Needed: the upright pivot that joins a floor robot's front caster to its chassis and lets it swivel without end.

Datum is the underside of the chassis boss, where the caster's holder bears against it. The boss is 10.8 mm high and 8.3 mm across at its top. Its bore opens from 4.2 mm at the top to 4.4 mm at the bottom. Above it is free. The plastic holder has a blind hole below the datum, 3.92 mm wide and 8.6 mm deep, and must stay fast on the pivot when the robot is lifted.

The caster's roller trails 9 mm behind the pivot. With a hand leaning on the robot's nose it carries up to 128 N. Wet floors and hair are normal. The pivot goes in from above. 50,000 a year.

The load stands 9 mm off the axis, so the pivot sees 128 × 9 = 1,150 N mm. In a 4 mm stem that is 1,150 / 6.3 = 183 MPa, which low-carbon steel carries and a plastic pin would not. The weight itself passes from holder to boss.

A headed pin is the plain answer at this number: one blow in C10C wire forms the head, and zinc plating guards it against damp.

Under the head the stem is 19 mm long. Of that, 10.8 mm lies in the boss, 0.2 mm is end play so the caster swivels freely, and 8 mm is pressed into the holder's hole. The stem is 0.08 mm thicker than the hole, and 0.6 mm is left at the bottom. A chamfered tip starts it straight.

The head is 7 mm across and 1.6 mm high. It covers the bore and keeps the caster in when the robot is picked up.

The part in CadQuery (millimetres):

```python
"""Caster stem. z = 0 is the underside of its head, 11 mm above the underside of the chassis boss; the stem points to -z."""

import cadquery as cq

STEM_D = 4
STEM_L = 19
STEM_HEAD = (7, 1.6)


def stem_profile():
    r, (head, thick) = STEM_D / 2, STEM_HEAD
    return [(0, -STEM_L), (r - 0.4, -STEM_L), (r, 0.6 - STEM_L), (r, 0), (head / 2, 0), (head / 2, thick - 0.4), (head / 2 - 0.4, thick), (0, thick)]


result = cq.Workplane("XZ").polyline(stem_profile()).close().revolve(360, (0, 0), (0, 1))
```
